A motor's position coder needs a body that rides on the motor's shaft by two small bearings and holds the optics true to the turning glass disc. Heights are from its front. A 15 mm journal carries the bearings, 24 outside and 5 wide, between a circlip at 1 and a shoulder at 14, below a hub flange at 15; a spring washer 1.5 high preloads them with 25 N. The disc, 68 across, lies from 17 to 18.5. A glass reticle of 20 x 16 x 1 stands 0.2 above it, from radius 19 to 39 at 270°, over a lamp 14 across at radius 26.5. A round board, 88 across, lies at 22 on three M3 screws at radius 40 (90°, 210°, 330°). Two M3 screws at radius 36 (0° and 180°) fix the front to a thin spring, which brings about 20 N sideways. Fixing screws outside limit it to 92 across. 4,000 a year.

Everything hangs on the 0.2 mm between disc and reticle, so bearing seats and reticle seat belong in one rigid piece. It is a cup with 3 mm walls, 88 mm across, pressure die cast in A380 and then machined only where parts fit.

The middle tube is bored to 24.02 mm from both ends, and the bearings slide in under the preload before they are bonded. A 22 mm shoulder between them backs the spring washer on one side and the second bearing on the other.

A ledge beside the disc carries the reticle's outer end. Its pocket is milled at 18.7 mm, which sets the gap, and is 16.06 mm wide, which sets the glass sideways. Its flat outer end, at radius 39, sets the angle: the glass is pushed against it while it is bonded, as the short sides alone would let it turn about 2°. Drilled corners let the square glass go home. The lamp stands in a cast ring on the floor. Three bosses bring the board to 22 mm, and two ears at the front take the spring's screws.

The model, in build123d:

```python
"""Coder housing."""

import math
from build123d import *

SMALL_LEAD_IN = 0.3
SMALL_TAP_DEPTH = 8
FLEXURE_R = 36
FLEXURE_EAR_ANGLES = [0, 180]
CODER_D = 88
CODER_H = 22
CODER_WALL = 3
CODER_FLOOR_AT = 1.5
CODER_DRAFT = 2
CODER_TUBE_D = 31
CODER_TUBE_H = 14
CODER_BEARING = (15, 24, 5)  # 6802
CODER_BEARINGS_AT = [1, CODER_TUBE_H - CODER_BEARING[2]]
CODER_SEAT_D = CODER_BEARING[1] + 0.02  # the outer rings slide under the preload, and are then bonded
CODER_WAVE_WASHER = (19, 23.7, 0.25, 1.5)  # bore, outside, sheet, working height; it is 2.3 high when free
CODER_WASHER_AT = CODER_BEARINGS_AT[0] + CODER_BEARING[2]
CODER_SHOULDER_AT = CODER_WASHER_AT + CODER_WAVE_WASHER[3]
CODER_SHOULDER_D = 22
CODER_BOSS_D = 8
CODER_EAR_H = 10
BOARD_SCREW_R = 40
BOARD_SCREW_ANGLES = [90, 210, 330]
HEAD_ANGLE = 270  # where lamp, reticle and detectors stand
LAMP_R = 26.5
LAMP_D = 14
LAMP_SEAT_H = 2.5
DISC_AT = 17
DISC_T = 1.5
RETICLE_GAP = 0.2
RETICLE_AT = DISC_AT + DISC_T + RETICLE_GAP
RETICLE = (20, 16, 1)  # along the radius, across, thick
RETICLE_IN = 19
RETICLE_OUT = RETICLE_IN + RETICLE[0]
POCKET_W = RETICLE[1] + 0.06  # a milled pocket in the ledge locates the reticle in height, radius and angle
POCKET_DEPTH = 0.8
POCKET_RELIEF_D = 3.2
LEDGE_IN, LEDGE_OUT = 34.5, 42
LEDGE_W = RETICLE[1] + 2 * CODER_WALL
LEDGE_CORE = (3.8, 13)  # thick, deep
PITCH = {3: 0.5, 4: 0.7, 5: 0.8, 6: 1}
ON_FLOOR = (Align.CENTER, Align.CENTER, Align.MIN)


def polar(radius, angle):
    return radius * math.cos(math.radians(angle)), radius * math.sin(math.radians(angle))


def circle_of(diameter, angles):
    return [polar(diameter / 2, a) for a in angles]


def slope(angle):
    return math.tan(math.radians(angle))


def tap_drill(size):
    return round(size - PITCH[size], 1)


def drill_depth(size, thread):
    """Full-diameter depth of the drilled hole under a blind thread."""
    return thread + 3 * PITCH[size]


def section(points, rounds=()):
    """Half section through the axis from (radius, z) points; rounds: (index of a point, radius)."""
    with BuildSketch(Plane.XZ, mode=Mode.PRIVATE) as half:
        with BuildLine():
            Polyline(*points, close=True)
        make_face()
        for index, radius in rounds:
            fillet(half.vertices().sort_by_distance((*points[index], 0))[0], radius)
    return half.sketch


def turned(points, rounds=()):
    with BuildPart(mode=Mode.PRIVATE) as body:
        revolve(section(points, rounds), Axis.Z)
    return body.part


def tapped_hole(size, thread):
    """A blind tapped hole that runs from z = 0 toward +z."""
    core, depth = tap_drill(size) / 2, drill_depth(size, thread)
    return turned([(0, 0), (size / 2, 0), (size / 2, thread), (core, thread), (core, depth), (0, depth + core / slope(59))])


def ledge_core():
    """What the die takes out of the reticle's ledge from the front."""
    thick, deep = LEDGE_CORE
    with BuildPart(mode=Mode.PRIVATE) as core:
        with BuildSketch(Plane.XY.offset(CODER_FLOOR_AT).rotated((0, 0, HEAD_ANGLE))):
            with Locations((CODER_D / 2 - CODER_WALL - thick / 2, 0)):
                RectangleRounded(thick, RETICLE[1], 1.5)
        extrude(amount=deep, taper=CODER_DRAFT)
    return core.part


def pocket_reliefs():
    """Drilled in the pocket's corners, so that the reticle's square corners go home."""
    inset = POCKET_RELIEF_D / 3
    return [tuple(Vector(RETICLE_OUT - inset, way * (POCKET_W / 2 - inset)).rotate(Axis.Z, HEAD_ANGLE))[:2] for way in (1, -1)]


def coder_casting(stock=0):
    """The coder housing's cast shape before machining, here with no stock on its end faces; it parts at the floor's underside."""
    lean, floor, top = slope(CODER_DRAFT), CODER_FLOOR_AT + CODER_WALL, CODER_H + stock
    outside, tube = CODER_D / 2, CODER_TUBE_D / 2
    inside = outside - CODER_WALL
    with BuildPart(mode=Mode.PRIVATE) as cup:
        revolve(section([(0, -stock), (tube, -stock), (tube + (CODER_FLOOR_AT + stock) * slope(10), CODER_FLOOR_AT), (outside, CODER_FLOOR_AT),
                         (outside - (top - CODER_FLOOR_AT) * lean / 2, top), (inside, top), (inside - (top - floor) * lean, floor),
                         (tube + (CODER_TUBE_H - floor) * lean, floor), (tube, CODER_TUBE_H), (0, CODER_TUBE_H)], [(6, 1), (7, 1)]), Axis.Z)
        with BuildSketch(Plane.XY.offset(CODER_FLOOR_AT)) as ears:
            with Locations(*circle_of(2 * FLEXURE_R, FLEXURE_EAR_ANGLES)):
                Circle(CODER_BOSS_D / 2 - 0.4)
        extrude(amount=CODER_EAR_H - CODER_FLOOR_AT, taper=CODER_DRAFT)
        extrude(ears.sketch, amount=-CODER_FLOOR_AT - stock, taper=10)
        with BuildSketch(Plane.XY.offset(CODER_FLOOR_AT)):  # ribs tie the ears to the wall
            with Locations(*circle_of(FLEXURE_R + inside + 2, FLEXURE_EAR_ANGLES)):
                Rectangle(inside - FLEXURE_R, CODER_BOSS_D - 2)
        extrude(amount=CODER_EAR_H - CODER_FLOOR_AT, taper=CODER_DRAFT)
        with BuildSketch(Plane.XY.offset(CODER_FLOOR_AT)):
            with Locations(*circle_of(2 * BOARD_SCREW_R, BOARD_SCREW_ANGLES)):
                Circle(CODER_BOSS_D / 2 - 0.1)
        extrude(amount=top - CODER_FLOOR_AT, taper=CODER_DRAFT)
        head = Plane.XY.offset(floor).rotated((0, 0, HEAD_ANGLE))
        with BuildSketch(head):  # a ledge carries the reticle
            with Locations(((LEDGE_IN + LEDGE_OUT) / 2, 0)):
                RectangleRounded(LEDGE_OUT - LEDGE_IN, LEDGE_W, 1.5)
        extrude(amount=RETICLE_AT + POCKET_DEPTH - floor, taper=CODER_DRAFT)
        add(ledge_core(), mode=Mode.SUBTRACT)
        with BuildSketch(head):  # seat of the lamp
            with Locations((LAMP_R, 0)):
                Circle(LAMP_D / 2 + 2)
        extrude(amount=LAMP_SEAT_H, taper=5)
        with Locations((*polar(LAMP_R, HEAD_ANGLE), floor)):
            Cone(LAMP_D / 2 + 0.05, LAMP_D / 2 + 0.2, LAMP_SEAT_H, align=ON_FLOOR, mode=Mode.SUBTRACT)
    return cup.part


seat, shoulder, edge = CODER_SEAT_D / 2, CODER_SHOULDER_D / 2, SMALL_LEAD_IN
first, second = CODER_SHOULDER_AT, CODER_BEARINGS_AT[1]
with BuildPart() as housing:
    add(coder_casting())
    revolve(section([(0, 0), (seat + edge, 0), (seat, edge), (seat, first), (shoulder, first), (shoulder, second), (seat, second),
                     (seat, CODER_TUBE_H - edge), (seat + edge, CODER_TUBE_H), (0, CODER_TUBE_H)]), Axis.Z, mode=Mode.SUBTRACT)
    with Locations(*circle_of(2 * FLEXURE_R, FLEXURE_EAR_ANGLES)):
        Cylinder(3 / 2, CODER_EAR_H, align=ON_FLOOR, mode=Mode.SUBTRACT)  # M3
    with Locations(*[Pos(x, y, CODER_H) * Rot(180, 0, 0) for x, y in circle_of(2 * BOARD_SCREW_R, BOARD_SCREW_ANGLES)]):
        add(tapped_hole(3, SMALL_TAP_DEPTH), mode=Mode.SUBTRACT)
    with BuildSketch(Plane.XY.offset(RETICLE_AT)):
        with Locations(polar((RETICLE_IN + RETICLE_OUT) / 2, HEAD_ANGLE)):
            Rectangle(RETICLE[0], POCKET_W, rotation=HEAD_ANGLE)
        with Locations(*pocket_reliefs()):
            Circle(POCKET_RELIEF_D / 2)
    extrude(amount=POCKET_DEPTH, mode=Mode.SUBTRACT)

result = housing.part
```
